Design the leg that carries the nose wheel of a 98 g toy drone.

Datum: x aft from the nose, y to the right, z up from the floor.

- The belly's flat underside is at z = 46.3. One 1.7 mm screw with a 5 mm washer head enters it at x = 58.6, y = 0.
- Two ridges, 0.9 high, stand ahead of and behind the screw, with 4.1 mm between their faces.
- The wheel's centre is at x = 69, y = 0, z = 11. Its tyre is 22 across and 7 wide. Its hub is 8 long, with a 1.3 bore.
- A push-on cap with a 2.2 deep bore ends the axle, 0.2 mm from the hub. The axle must give it a hold.
- Standing load is 0.24 N. A flat hard landing puts 6 N on the wheel, a nose-first one up to 24 N.
- After a crash, a parent should be able to set it right by hand.
- 100,000 a year.

A single bent wire can be axle, strut and fixing at once, so there is no joint to break. I take 1 mm spring steel.

In the flat landing the wheel's 6 N acts √(8.9² + 5.5²) = 10.5 mm from the strut's top. That gives 63 N mm, and 63 / 0.098 = 640 MPa, which the wire springs back from. Nose first, 24 N gives four times as much and bends it. Fingers can straighten it again.

The strut runs up beside the tyre, with 1.5 mm between them, then leans forward to the screw. There the wire turns round the screw in a U, 4 mm wide outside. It fits between the two ridges, so it can't swing, and the washer head clamps both sides.

All bends have a 1.5 mm radius on the wire's centre, for one bending pin.

The axle ends in a head 1.2 mm across and 0.6 long. It passes the hub's bore, and the cap holds behind it.

The model, in CadQuery:

```python
"""Nose leg."""

import math
import cadquery as cq

FLOOR_Z = 46.3
WHEEL_D = 22
WHEEL_HUB_L = 8
LEG_D, LEG_BEND = 1, 1.5
BARB_D, BARB_L = 1.2, 0.6  # a head on the axle's end, which the cap holds behind
NOSE_WHEEL_X, NOSE_KNEE, NOSE_SCREW_X = 69, (68, 26), 58.6  # the strut leans forward under the belly
CAP_GRIP = 2.2


def nose_leg_corners():
    z, side = FLOOR_Z - LEG_D / 2, -WHEEL_HUB_L / 2 - LEG_BEND
    back, front = NOSE_SCREW_X + LEG_BEND, NOSE_SCREW_X - LEG_BEND
    return [(NOSE_WHEEL_X, WHEEL_HUB_L / 2 + 0.2 + CAP_GRIP, WHEEL_D / 2), (NOSE_WHEEL_X, side, WHEEL_D / 2), (NOSE_KNEE[0], side, NOSE_KNEE[1]), (back, side, z),
            (back, LEG_BEND, z), (front, LEG_BEND, z), (front, -4, z)]


points = [cq.Vector(*p) for p in nose_leg_corners()]

edges = []
last = points[0]
for a, b, c in zip(points, points[1:], points[2:]):
    come, go = (b - a).normalized(), (c - b).normalized()
    cut = LEG_BEND * math.tan(come.getAngle(go) / 2)
    start, end = b - come * cut, b + go * cut
    if (start - last).Length > 1e-6:
        edges.append(cq.Edge.makeLine(last, start))
    edges.append(cq.Edge.makeTangentArc(start, come, end))
    last = end
edges.append(cq.Edge.makeLine(last, points[-1]))
path = cq.Wire.assembleEdges(edges)

axle_end = cq.Plane(origin=points[0], normal=points[1] - points[0])
barb = cq.Workplane(axle_end).circle(BARB_D / 2).extrude(BARB_L)
leg = cq.Workplane(axle_end).circle(LEG_D / 2).sweep(path).union(barb)

result = leg
```
